Top and bottom of a freezer's -80 °C chamber are to be closed by one and the same piece, 4,000 a year. It fits between side walls 765 mm apart and reaches from the chamber's front face to the back wall 600.8 mm behind it, where the walls join in corners of 25 mm inside radius; a plastic frame, to which it is bonded, has its face 0.8 mm behind the front face and begins 3 mm outside the chamber. As the floor it carries five racks, each 140 x 565 mm and 11 kg, with foam beneath; as the roof it has copper evaporator tube soldered to its outside, and in both places it is wiped with 70% ethanol.

I make this from 0.8 mm stainless 304L, laser-cut with a single bend. It stands ethanol, can be welded to the chamber's walls on three sides, and takes solder for the evaporator.

The sheet is 765 mm wide and its rear corners are rounded to 25 mm, so its edge follows the walls and the seam needs no filler pieces.

The front edge turns outward, away from the chamber, to a height of 15 mm. As the frame begins 3 mm out, 12 mm of this edge lies on it for the bond. The edge's back face is 0.8 mm behind the front, exactly on the frame's face.

Thin sheet is enough for the floor, because the foam carries it: 5 x 11 x 9.81 = 540 N over 5 x 140 x 565 mm is 1.4 kPa.

There are no holes, and left and right are alike, so the piece turned over serves at the other end.

The part in OpenSCAD (millimetres):

```openscad
// Liner end, drawn as the roof: z = 0 is its face toward the chamber, and the front edge turns up.
// The origin is midway between the chamber's front face (-y) and its back wall (+y).
// STEP and ROOM_BACK are measured from the cabinet's front, 9.2 mm ahead of the chamber's front face.

$fn = 96;

STEP = 10;
TRIM = 15;
ROOM_W = 765;
LINER_T = 0.8;
ROOM_BACK = 610;
COVE = 25;
TRIM_Y = STEP - LINER_T;

DEPTH = ROOM_BACK - TRIM_Y;
BEND_STEPS = 24;
eps = 0.1;

function arc(x, y, r, from, to) =
    [for (i = [0 : BEND_STEPS])
        let (a = from + (to - from) * i / BEND_STEPS)
        [x + r * cos(a), y + r * sin(a)]];

// Side view of the bent sheet: y across, z up, with an inside radius of t.
module bent_sheet(depth, t, wall) {
    front = -depth / 2;
    back = depth / 2 + eps;
    polygon(concat(
        [[back, 0], [back, t]],
        arc(front + 2 * t, 2 * t, t, 270, 180),
        [[front + t, wall], [front, wall]],
        arc(front + 2 * t, 2 * t, 2 * t, 180, 270)
    ));
}

// Plan view, with both back corners rounded and the front left open for the wall.
module plan(width, depth, radius) {
    hull() {
        for (side = [-1, 1])
            translate([side * (width / 2 - radius), depth / 2 - radius])
                circle(radius);
        translate([-width / 2, -depth / 2 - eps])
            square([width, 1]);
    }
}

intersection() {
    rotate([90, 0, 90])
        linear_extrude(height = ROOM_W + 2 * eps, center = true)
            bent_sheet(DEPTH, LINER_T, TRIM);
    translate([0, 0, -eps])
        linear_extrude(height = TRIM + 2 * eps)
            plan(ROOM_W, DEPTH, COVE);
}
```
